- One of two equal discs that pinch the needle thread of an industrial sewing machine lightly, ahead of the main tensioner.
- They face each other on a 3 mm stud that stands out from a plate. The thread, 0.4 mm thick, is slid in between them from the side and runs 4.5 mm above the plate.
- The inner disc rests on a hexagon collar, 6 mm across flats, whose top is 3 mm above the plate.
- A coil spring, 4.4 mm across, presses on the back of the outer disc, 6 mm above the plate.
- The spring gives about 1.7 N as set and 3 N when screwed nearly solid.
- At 2,500 stitches a minute of 5 mm, at least 12.5 m of thread passes each minute. There is leather dust.
- 4,000 discs a year.

The two discs must fill 3 mm between collar and spring, and grip a running thread without cutting it. Each is therefore 1.5 mm high and dished from 0.6 mm DC01 sheet: a laser-cut ring is formed in the press.

The middle is raised, so the spring's small force reaches the thread only on a narrow ring about 11 mm in diameter. The raised middle is flat, because collar and spring bear on it. Outside the ring the rim flares up to 15 mm diameter. Two rims together make a mouth about 1 mm wide, into which a 0.4 mm thread slides easily.

The 3.2 mm hole leaves 0.2 mm of play on the stud, so the discs can settle against each other. Soft sheet would soon be grooved by 12.5 m of thread a minute. The disc is case-hardened, then ground flat where the thread runs, and chromed.

The model, in build123d:

```python
"""Pretension disc."""

import math
from build123d import *

PRETENSION_DISC = (15, 3.2)
DISC_SHEET = 0.6
DISC_HIGH = 1.5
ADD = Mode.ADD
KEEP = Mode.INTERSECT
Z = Vector(0, 0, 1)
HERE = Location()


def outline(points):
    with BuildSketch() as sketch:
        Polygon(*[p[:2] for p in points], align=None)
        for u, v, radius in [p for p in points if len(p) > 2 and p[2]]:
            fillet(sketch.vertices().sort_by_distance((u, v, 0))[0], radius)
    return sketch.sketch


def bent(points, thick):
    """The section of a bent strip, from its middle line and the middle radius of each bend."""
    ways = [(Vector(b[:2]) - Vector(a[:2])).normalized() for a, b in zip(points, points[1:])]
    faces = {1: [], -1: []}
    for p, a, b in zip(points, [ways[0], *ways], [*ways, ways[-1]]):
        mitre = Z.cross(a + b) / (1 + a.dot(b))
        for side, face in faces.items():
            corner = Vector(p[:2]) + mitre * (side * thick / 2)
            face.append((corner.X, corner.Y, p[2] - math.copysign(thick / 2, side * a.cross(b).Z) if len(p) > 2 else 0))
    return faces[-1] + faces[1][::-1]


def plane(axis, at):
    """Sketch planes: across x (y, z), across y (x, z), across z (x, y)."""
    return {"x": Plane.YZ.offset(at), "y": Plane.XZ.offset(-at), "z": Plane.XY.offset(at)}[axis]


def boss(axis, centres, d, start, end, mode=ADD, at=HERE):
    """Cylinders along an axis, at one centre or a list of them."""
    middle = plane(axis, (start + end) / 2).location
    with Locations(*[at * middle * Pos(*c) for c in (centres if isinstance(centres, list) else [centres])]):
        Cylinder(d / 2, abs(end - start), mode=mode)


def turned(profile, mode=ADD, at=HERE):
    """Revolves an outline of (radius, z) about z."""
    add(at * revolve(Plane.XZ * outline(profile), Axis.Z, mode=Mode.PRIVATE), mode=mode)


def disc_line(d, start):
    """The middle line of a tension disc, from a radius outward; the thread runs on the ring at z = 0."""
    r, low, high = d / 2, DISC_SHEET / 2, DISC_HIGH - DISC_SHEET / 2
    return [(start, high), (0.48 * r, high, 1.5), (0.68 * r, low, 1.5), (r - 1.35, low, 1.5), (r + 0.3, high - 0.25)]


def dished_disc(d, hole):
    with BuildPart() as piece:
        turned(bent(disc_line(d, hole / 2), DISC_SHEET))
        boss("z", (0, 0), d, 0, DISC_HIGH, KEEP)
    return piece.part


result = dished_disc(*PRETENSION_DISC)
```
